- Keeps spilled soup out of the column where a tray's ledge comes through the liner.
- Datum: middle of the ledge's top edge, on the liner's face.
- The ledge is 132 wide and 4 thick. The slot round it is 135 x 5.4.
- Two thin two-core light leads come through a 7 mm hole, centred 7 above the ledge's top, and run on through a 6 mm hole in the frame's end. Only the front ledges have them.
- The tray frame's end stands 1.7 to 2.4 mm off the liner, above the ledge, and is fitted after the seal.
- Wiped with kitchen cleaner.
- Eight per robot, 40,000 a year; one type for front and rear.

The gap between frame and liner varies from 1.7 to 2.4 mm, so the seal has to be soft enough to fill either. Closed-cell foam 3 mm thick is squeezed by 0.6 to 1.3 mm and doesn't soak up liquid. It is self-adhesive: below the ledge no frame presses on it, and there the glue alone has to hold.

The opening is cut at 131.4 x 3.4 mm, 0.3 mm smaller than the ledge on every side, so the foam grips the steel. Outside, the strip is 146 mm wide and covers the slot's ends by 5.5 mm. A hump in the middle rises to 14 mm, over the hole for the leads, and a 3 mm hole lets their four cores through. Each core is 1 to 1.3 mm thick, so together they are 2.4 to 3.1 mm across. Thin ones leave the hole slightly open. The foam squeezed between frame and liner all round it stops soup that runs down the liner, but not soup that has run past the tray into the frame: this can follow the leads through the frame's hole into the column. Here the seal as drawn misses its need. The hole must shrink to 2 mm, so that the foam stretches round the thinnest cores too.

It is a flat shape, so a steel-rule die cuts it from sheet.

CAD program (FreeCAD, mm):

```python
"""Ledge seal."""

import FreeCAD as App
import Part
from FreeCAD import Vector

TRAY_WIRE_Z = 7
LEDGE_T = 4
LEDGE_W = 132
LEDGE_SEAL, LEDGE_SEAL_T, LEDGE_SEAL_GRIP = [(73, -10, 3), (73, 6, 3), (14, 6, 3), (8, 14, 3)], 3, 0.3  # corners of one half: x, y, radius


def prism(corners, height):
    """An upright prism through corners (x, y, radius)."""
    points = [Vector(x, y, 0) for x, y, radius in corners]
    solid = Part.Face(Part.makePolygon(points + points[:1])).extrude(Vector(0, 0, height))
    for x, y, radius in corners:
        middle = Vector(x, y, height / 2)
        solid = solid.makeFillet(radius, [e for e in solid.Edges if e.CenterOfMass.distanceToPoint(middle) < 1e-4])
    return solid


def box(x0, x1, y0, y1, radius):
    return [(x0, y0, radius), (x1, y0, radius), (x1, y1, radius), (x0, y1, radius)]


def make_ledge_seal():
    """Closed-cell foam, stuck to the liner round a ledge and the lights' leads; the tray frame's end squeezes it."""
    seal = prism(LEDGE_SEAL + [(-x, y, radius) for x, y, radius in LEDGE_SEAL[::-1]], LEDGE_SEAL_T)
    hole = Part.makeCylinder(3 / 2, LEDGE_SEAL_T, Vector(0, TRAY_WIRE_Z, 0))
    x = LEDGE_W / 2 - LEDGE_SEAL_GRIP
    window = prism(box(-x, x, -LEDGE_T + LEDGE_SEAL_GRIP, -LEDGE_SEAL_GRIP, 0.5), LEDGE_SEAL_T)
    return seal.cut(hole).cut(window)


result = make_ledge_seal()
Part.show(result)
```
